Two gear cases face outward at a robot's shoulder, left and right, and one cover has to fit both. Each case slopes down to the rear at 43° and holds oil. Datum: output axis and joint face, z outward, x along the case.

- Case outline: radius 142 at x = 0 and 105 at x = 203. It can be tapped M8 anywhere round its wall.
- Output bearing: cup 110 across, outer face at z = 40. Behind it comes a 0.5 shim and a cap, 138 across, seated at z = 50 with six M5 screws on a 123 circle.
- Pinion bearing at x = 123: cup 40 across, outer face at z = 29.25, then a 0.5 shim.
- A gear of 150 diameter turns round the pinion's axis up to z = 16.
- Motor at x = 203: flange 100 square at z = 37, pilot 80, four M8 on a 115 circle. It slides 0.15 each way.

Tooth force reaches 7.2 kN. 2,000 a year.

The cover closes an oil bath and carries the outer bearings of two shafts whose gears must keep their distance. Grey iron is stiff and casts well in sand, and 2,000 a year from one pattern is better than 1,000 each from two.

One pattern works because bearings and motor lie on the centre line and everything else comes in mirrored pairs. That includes the oil holes. On either side of the robot, one of the two drains lies straight below the motor's axis, where the case is lowest, and leaves only the last 6 mm of oil.

The roof is 8 mm thick and clears the large gear by 6 mm. Bosses rise from it for the bearing cap and the motor, and the pinion's seat is closed by a dome. The motor's bore is 80.3 mm, so the motor can slide to set its mesh. Its four screw holes go through into the oil outside its O-ring, so the screws need thread locker, which seals them.

Joint face, dowel holes and both bearing seats are cut in one set-up. Two dowels locate the cover. Twelve M8 screws at 20 kN hold 12 x 20 x 0.12 = 29 kN by friction, against 7.2 kN from the teeth.

The model, in FreeCAD:

```python
"""Gear cover. Here z counts from the robot's middle plane, so the joint face, the brief's z = 0, lies at z = 147."""

import math
import FreeCAD as App
import Part
from FreeCAD import Vector

Z = Vector(0, 0, 1)
SIDES = (-1, 1)


class Gear:
    def __init__(self, module, teeth):
        self.radius = module * teeth / 2


class Holes:
    """Like holes that open toward way. Steps are (kind, diameter, depth from the mouth); kinds: flat, fit (finely bored), ring (an O-ring's groove in the face), drill, ream, tap."""

    def __init__(self, way, spots, steps, through=False, above=0, breaks_out=False):
        self.way = way
        self.spots = spots
        self.steps = steps
        self.through = through
        self.above = above  # metal that the first step clears above the mouth
        self.breaks_out = breaks_out  # the first step is open toward the outside of the case


def circle_of(count, diameter, start=0, centre=(0, 0)):
    return [polar(diameter / 2, start + 360 * k / count, centre) for k in range(count)]


def polar(radius, angle, centre=(0, 0)):
    return centre[0] + radius * math.cos(math.radians(angle)), centre[1] + radius * math.sin(math.radians(angle))


def both_sides(*spots):
    return [(x, side * y) for x, y in spots for side in (SIDES if y else (1,))]


def oblong(length, width, corner, x=0, y=0):
    """An outline is a row of circles (x, y, radius), anticlockwise, joined by tangents. This one is a rounded rectangle."""
    return [(x + u * (length / 2 - corner), y + v * (width / 2 - corner), corner) for u, v in ((1, -1), (1, 1), (-1, 1), (-1, -1))]


def disc(diameter, x=0, y=0):
    return [(x, y, diameter / 2)]


def inset(outline, by):
    return [(x, y, r - by) for x, y, r in outline]


def on(height, spots):
    return [Vector(x, y, height) for x, y in spots]


def housing_bore(bearing):
    return bearing[1] - (0.02 if bearing[1] > 30 else 0.01)  # N7


LEAD_IN = 0.5
DRILL_POINT = 140
PITCH = {3: 0.5, 4: 0.7, 5: 0.8, 6: 1, 8: 1.25, 10: 1.5, 12: 1.5, 16: 1.5}  # M12 and M16 are fine threads
RING_GROOVE = 2.5
RING_DEPTH = 1.6
SETTING_PLAY = 0.3
MOTOR_PINION, FIRST_GEAR = Gear(1, 11), Gear(1, 149)
MAIN_PINION = Gear(2, 12)
OUTPUT_GEAR = Gear(2, 111)
FIRST_CENTRES = MOTOR_PINION.radius + FIRST_GEAR.radius
PINION_AT = MAIN_PINION.radius + OUTPUT_GEAR.radius
MOTOR_AT = PINION_AT + FIRST_CENTRES
TRAIN_SLOPE = 43
OUTPUT_BEARING, PINION_BEARING = (80, 110, 20, 16), (17, 40, 13.25, 11)  # 32916, 30203: bore, outside, width, cup width
PINION_CUPS = (100.75, 176.25)
MOTOR_RING = (86, 2)
SHIM = 0.5  # chosen from 0.1 to 1 at assembly, to preload each pair of taper bearings
SEAM = 147
COVER_CEILING, COVER_FACE, MOTOR_PAD, CAP_SEAT = 169, 177, 184, 197
MAIN_MOTOR = (100, 130, 12, 80, 115, 8, 46)
MAIN_MOTOR_BOLTS = circle_of(4, MAIN_MOTOR[4], 45)


def moved(spots, x, y=0):
    return [(u + x, v + y) for u, v in spots]


CASE = [(0, 0, 142), (MOTOR_AT, 0, 105)]
CASE_WALL = 11
BOLT_BOSS = 22
MAIN_BOSS = 150
PINION_BOSS = 58
CASE_BOLTS = both_sides(*(polar(130, angle) for angle in (160, 120, 82)), (120, 110), polar(93, 78, (MOTOR_AT, 0)), polar(93, 26, (MOTOR_AT, 0)))
CASE_DOWELS = both_sides((70, 120))
PLUG_SEAT = [("flat", 20, 0), ("tap", 12, 12)]
SCREW_SEAT, COVER_DRAFT, COVER_EDGE, COVER_BOSS, COVER_BOLT_BOSS = 159, 8, 10, 152, 38
CAP_SCREWS, OIL_PLUGS = circle_of(6, 123, 30), both_sides((-30, 93))  # filler and level
OIL_DRAINS = both_sides(polar(82, 90 - TRAIN_SLOPE, (MOTOR_AT, 0)))  # on either side, one of the two lies straight below the motor's axis, where the case is lowest
PINION_DOME, PINION_DOME_FACE = 54, 192
GEAR_COVER_HOLES = {
    "bolts": Holes(Z, on(COVER_FACE, CASE_BOLTS), [("flat", 25, COVER_FACE - SCREW_SEAT), ("drill", 9, COVER_FACE - SEAM)], True, 1, True),
    "dowels": Holes(-Z, on(SEAM, CASE_DOWELS), [("ream", 8, 11)]),
    "output": Holes(-Z, [Vector(0, 0, 165)], [("fit", housing_bore(OUTPUT_BEARING), CAP_SEAT - 165)], True),
    "pinion": Holes(-Z, [Vector(PINION_AT, 0, 165)], [("fit", housing_bore(PINION_BEARING), PINION_CUPS[1] + SHIM - 165)]),
    "motor": Holes(Z, [Vector(MOTOR_AT, 0, MOTOR_PAD)], [("fit", MAIN_MOTOR[3] + SETTING_PLAY, MOTOR_PAD - COVER_CEILING)], True),
    "motor bolts": Holes(Z, on(MOTOR_PAD, moved(MAIN_MOTOR_BOLTS, MOTOR_AT)), [("tap", 8, MOTOR_PAD - COVER_CEILING)], True),
    "motor seal": Holes(Z, [Vector(MOTOR_AT, 0, MOTOR_PAD)], [("ring", MOTOR_RING[0], RING_DEPTH)]),
    "mouth": Holes(Z, [Vector(0, 0, CAP_SEAT)], [("fit", OUTPUT_BEARING[1] + 0.2, 1.5)]),
    "cap": Holes(Z, on(CAP_SEAT, CAP_SCREWS), [("tap", 5, 11)]),
    "plugs": Holes(Z, on(COVER_FACE - 1, OIL_PLUGS), PLUG_SEAT, True, 2),
    "drains": Holes(Z, on(COVER_FACE - 1, OIL_DRAINS), PLUG_SEAT, True, 2),
}


def outward(x, y):
    """The way from the case's middle line out to a spot, in degrees. A round face whose seam lies there stays whole where the case's side cuts it."""
    return math.degrees(math.atan2(y, x - min(max(x, 0), MOTOR_AT)))


def tangent_normals(outline):
    """The way that the tangent from each circle to the next faces, in degrees."""
    return [math.degrees(math.atan2(b[1] - a[1], b[0] - a[0]) - math.acos((a[2] - b[2]) / math.dist(a[:2], b[:2]))) for a, b in zip(outline, outline[1:] + outline[:1])]


def hull(outline, height):
    """The wire around an outline of two or more circles."""
    normals, edges = tangent_normals(outline), []
    for a, b, before, after in zip(outline, outline[1:] + outline[:1], normals[-1:] + normals, normals):
        start, middle, end = on(height, [polar(a[2], angle, a) for angle in (before, before + (after - before) % 360 / 2, after)])
        edges.append(Part.Arc(start, middle, end).toShape())
        edges.append(Part.makeLine(end, Vector(*polar(b[2], after, b), height)))
    return Part.Wire(edges)


def lump(outline, start, end, draft, edge=0):
    """An outline extruded from start to end along z, narrowing by its draft; edge rounds the end."""
    narrowed = inset(outline, abs(end - start) * math.tan(math.radians(draft)))
    if len(outline) == 1:
        x, y, r = outline[0]
        low, high = (r, narrowed[0][2]) if end > start else (narrowed[0][2], r)
        cone = Part.makeCone(low, high, abs(end - start), Vector(x, y, min(start, end)))
        return cone.rotated(Vector(x, y, 0), Z, outward(x, y))
    solid = Part.makeLoft([hull(outline, start), hull(narrowed, end)], True, True)
    if edge:
        solid = solid.makeFillet(edge, [e for e in solid.Edges if all(abs(v.Z - end) < 0.001 for v in e.Vertexes)])
    return solid


def spun(points):
    corners = [Vector(r, 0, z) for r, z in points]
    return Part.Face(Part.makePolygon(corners + corners[:1])).revolve(Vector(0, 0, 0), Z, 360)


def pilot_hole(kind, diameter, depth):
    """Diameter and depth of the drill that goes before a blind tap or reamer."""
    if kind == "tap":
        return diameter - PITCH[diameter], depth + 3 * PITCH[diameter]
    return diameter - 0.2, depth + 1


def hole_tool(holes):
    """The room that one hole takes, with its mouth at the origin."""
    kind, diameter, depth = holes.steps[0]
    if kind == "ring":
        return spun([(diameter / 2 + r, z) for r, z in ((0, 1), (RING_GROOVE, 1), (RING_GROOVE, -depth), (0, -depth))])
    top = holes.above + 0.01
    points = [(0, top)]
    for kind, diameter, depth in holes.steps:
        r = diameter / 2
        if kind in ("fit", "ream"):
            points += [(r + LEAD_IN, top), (r, top - LEAD_IN), (r, -depth)]
        else:
            points += [(r, top), (r, -depth)]
        top = -depth
    if holes.through:
        points[-1:] = [(r, top - 0.01), (0, top - 0.01)]
    elif kind in ("ream", "tap"):
        size, reach = pilot_hole(kind, diameter, depth)
        points += [(size / 2, top), (size / 2, -reach), (0, -reach - size / 2 / math.tan(math.radians(DRILL_POINT / 2)))]
    else:
        points.append((0, top))
    return spun(points)


def machine(part, table):
    for holes in table.values():
        tool = hole_tool(holes)
        tools = []
        for spot in holes.spots:
            turn = outward(spot.x, spot.y) if holes.breaks_out else 0
            rotation = App.Rotation(Z, turn) if holes.way.z > 0 else App.Rotation(Vector(1, 0, 0), 180)
            tools.append(tool.transformed(App.Placement(spot, rotation).toMatrix()))
        part = part.cut(tools)
    return part


def gear_cover_casting():
    cover = lump(inset(CASE, 0.5), SEAM - 4, COVER_FACE, COVER_DRAFT, COVER_EDGE)
    cover = cover.fuse(lump(disc(COVER_BOSS), COVER_FACE - 1, CAP_SEAT, 15)).removeSplitter()
    foot = [e for e in cover.Edges if (e.CenterOfMass - Vector(0, 0, COVER_FACE)).Length < 0.01]
    cover = cover.makeFillet(5, foot)
    cover = cover.fuse(lump(oblong(106, 106, 12, MOTOR_AT), COVER_FACE - 1, MOTOR_PAD, 5)).removeSplitter()
    cover = cover.fuse(lump(disc(PINION_DOME, PINION_AT), COVER_FACE - 1, PINION_DOME_FACE, 5)).removeSplitter()

    room = lump(inset(CASE, CASE_WALL), SEAM - 6, COVER_CEILING, COVER_DRAFT, 4)
    bosses = [lump(disc(COVER_BOLT_BOSS, *spot), COVER_CEILING + 1, SEAM - 7, 5) for spot in CASE_BOLTS]
    bosses += [lump(disc(BOLT_BOSS + 2, *spot), COVER_CEILING + 1, SEAM - 7, 5) for spot in CASE_DOWELS]
    bosses += [lump(boss, COVER_CEILING + 1, 165, 10) for boss in (disc(MAIN_BOSS - 16), disc(PINION_BOSS, PINION_AT))]
    cover = cover.cut(room.cut(bosses))

    below = Part.makeBox(600, 400, 20, Vector(-200, -200, SEAM - 20))
    return cover.cut(below)


result = machine(gear_cover_casting(), GEAR_COVER_HOLES)
Part.show(result)
```
